This piece joins the two folding blades of a drone's upper rotor to its motor, and turns round a fixed mast at up to 4,000 rpm. Datum: mast axis, z = 0 at the fold pins, x along the blades.
- Motor boss: Ø48, face at z = -8.5; four M2.5 threads on radius 20 at 35, 145, 215 and 325°, for 12 mm cap screws. In its Ø32 bore a bearing shim, Ø29 inside, must be clamped at z = -9.75.
- Mast: Ø23.8; a fixed flare of Ø35 begins at z = 6.8.
- Blades: 4 mm pins of 20 mm grip at x = ±63. Roots are 14.6 wide and reach 6 above and below the pin, and 10 inboard of it. A heel must land flat at z = -6 with the blade 14° up. Downward they rest on rubber stops at 80°; a hand can press them on to 92°, and this piece must leave them free to 100°.
- Rubber stops, 11 x 14, are bonded underneath at z = -7.5, outer edge at radius 58.8.
- Pull: 1,050 N a blade.
- Rain runs in from above.
- 300 a year.

Both blades pull 1,050 N outward, so one bar of 7075 runs from pin to pin and the pulls meet inside it. It is milled from below and above, and the pin holes are reamed in line.

The forks are 20 mm wide with a 15 mm slot, which leaves 2.5 mm cheeks. Beside the pin hole they hold 2 × 2.5 × (13.5 - 4) = 47 mm², so 22 MPa. A 1.5 mm floor at z = -6 stops the heels. It is open from radius 55.85 outward, which frees the roots to 98°. That is past the hand's 92° but misses the 100° asked: beyond 90° a root leans in under the floor and meets its edge. At 100° its underside lies 7.4 mm inboard of the pin at z = -7.5, so the opening must begin at radius 55.5.

A spigot of Ø31.95, 1.25 mm long, reaches the shim. The screw heads sit on 7 mm of metal, so 5 mm of each screw is in its thread.

The Ø25 bore clears the mast. Above it a Ø31 hollow would collect rain, so two 5 mm drains lead out just over its floor. Slots 8 mm wide lighten the arms. The top ends at z = 6, 0.8 mm under the flare.

The part in CadQuery (millimetres):

```python
"""Upper hub."""

import math
import cadquery as cq

WALL = 2
ROTOR_OFFSET = 41.5  # from the middle between the two rotors, where the motor's heights begin, to each rotor plane
CLEAR = {2: 2.4, 2.2: 2.5, 2.5: 2.9, 3: 3.4}
HEAD_BORE = 5
LEAD_IN = 0.3
SPACER_L = 3
BEARING_W = 7
BEARING_LIP = 29
PRELOAD, BEARING_SHIM_T = 0.05, 0.2  # between the motor's two bearings the outer spacer is longer by their end play, and the hub clamps their outer rings through a shim
CARRIER_OUT = 11.5
BELL_SEAT = 33
BELL_SCREW_R, BELL_SCREW_ANGLES = 20, (35, 145, 215, 325)
BEARING_AT = (CARRIER_OUT + SPACER_L, CARRIER_OUT + 2 * SPACER_L + BEARING_W)
STACK_END = BEARING_AT[1] + BEARING_W
HUB_SEAT = BELL_SEAT - ROTOR_OFFSET
HUB_SPIGOT_D, HUB_BORE, HUB_FLANGE = 31.95, 25, 7
HUB_SPIGOT_L = BELL_SEAT - STACK_END - PRELOAD - BEARING_SHIM_T
UPPER_HUB_D, UPPER_HUB_HOLLOW = 48, 31
HUB_DRAIN_D = 5
FOLD_R = 63
FOLD_PIN_D = 4
UPPER_FREE = 100  # the upper stops are rubber: a hand presses the blades onto the body at 92 degrees, and the forks should leave them free this far
ARM_TOP, ARM_BOTTOM, ARM_HALF, ARM_WAIST = 6, -7.5, 7, 42
FORK_HALF, FORK_GAP, FORK_FROM, FORK_BACK, FORK_END, FORK_CORNER = 10, 15, 48, 50.5, 68.5, 2.2
ARM_SLOT_W, ARM_SLOT_FROM, ARM_SLOT_TO = 8, 26, 47  # lightens the upper arms
ROOT_R = 6
ROOT_EDGE = 1.5


def polar(r, angle):
    return (r * math.cos(math.radians(angle)), r * math.sin(math.radians(angle)))


def ring_of(r, angles):
    return [polar(r, a) for a in angles]


def level(z):
    return cq.Workplane("XY", origin=(0, 0, z))


BELL_SCREWS = ring_of(BELL_SCREW_R, BELL_SCREW_ANGLES)


def fork_pockets(z):
    """Room for both blade roots above the floors of the forks."""
    x = FORK_BACK + 15
    return level(z).pushPoints([(x, 0), (-x, 0)]).rect(30, FORK_GAP).extrude(20).edges("|Z").fillet(FORK_CORNER)


def fork_mouths(z, fold):
    """The open floor through which the roots swing down; the top of its edge leaves them free to the angle fold."""
    x = FOLD_R - ROOT_R * math.tan(math.radians(fold / 2)) + 10
    return level(z).pushPoints([(x, 0), (-x, 0)]).rect(20, FORK_GAP).extrude(-5).edges("|Z").fillet(ROOT_EDGE)


def upper_arms():
    quarter = [(FORK_END, FORK_HALF), (FORK_FROM, FORK_HALF), (ARM_WAIST, ARM_HALF)]
    half = quarter + [(-x, y) for x, y in quarter[::-1]]
    return (
        level(ARM_BOTTOM)
        .polyline(half + [(-x, -y) for x, y in half])
        .close()
        .extrude(ARM_TOP - ARM_BOTTOM)
        .edges("|Z exc (<X or >X)")
        .fillet(6)
        .edges("|Z and (<X or >X)")
        .fillet(1.5)
    )


def fold_holes():
    return (
        cq.Workplane("XZ")
        .pushPoints([(FOLD_R, 0), (-FOLD_R, 0)])
        .circle(FOLD_PIN_D / 2)
        .extrude(2 * FORK_HALF, both=True)
    )


def arm_slots():
    x = (ARM_SLOT_FROM + ARM_SLOT_TO) / 2
    return (
        cq.Workplane("XY")
        .pushPoints([(x, 0), (-x, 0)])
        .slot2D(ARM_SLOT_TO - ARM_SLOT_FROM, ARM_SLOT_W)
        .extrude(10, both=True)
    )


spigot = (
    level(HUB_SEAT - HUB_SPIGOT_L)
    .circle(HUB_SPIGOT_D / 2)
    .circle(BEARING_LIP / 2)
    .extrude(HUB_SPIGOT_L)
    .faces("<Z")
    .edges(cq.selectors.RadiusNthSelector(-1))
    .chamfer(LEAD_IN)
)

drains = (
    cq.Workplane("XZ")
    .center(0, HUB_SEAT + WALL + HUB_DRAIN_D / 2 + 0.1)
    .circle(HUB_DRAIN_D / 2)
    .extrude(UPPER_HUB_D / 2, both=True)
)

hub = (
    upper_arms()
    .union(level(ARM_BOTTOM).circle(UPPER_HUB_D / 2).extrude(ARM_TOP - ARM_BOTTOM))
    .edges("|Z")
    .filter(lambda e: abs(e.Center().x) < UPPER_HUB_D / 2)
    .fillet(10)
    .union(level(HUB_SEAT).circle(UPPER_HUB_D / 2).extrude(ARM_BOTTOM - HUB_SEAT))
    .union(spigot)
    .cut(level(-15).circle(HUB_BORE / 2).extrude(30))
    .cut(level(HUB_SEAT + WALL).circle(UPPER_HUB_HOLLOW / 2).extrude(20))
    .cut(level(HUB_SEAT).pushPoints(BELL_SCREWS).circle(CLEAR[2.5] / 2).extrude(20))
    .cut(level(HUB_SEAT + HUB_FLANGE).pushPoints(BELL_SCREWS).circle(HEAD_BORE / 2).extrude(20))
    .cut(arm_slots())
    .cut(fork_pockets(-ROOT_R))
    .cut(fork_mouths(-ROOT_R, UPPER_FREE))
    .cut(fold_holes())
    .cut(drains)
)

result = hub
```
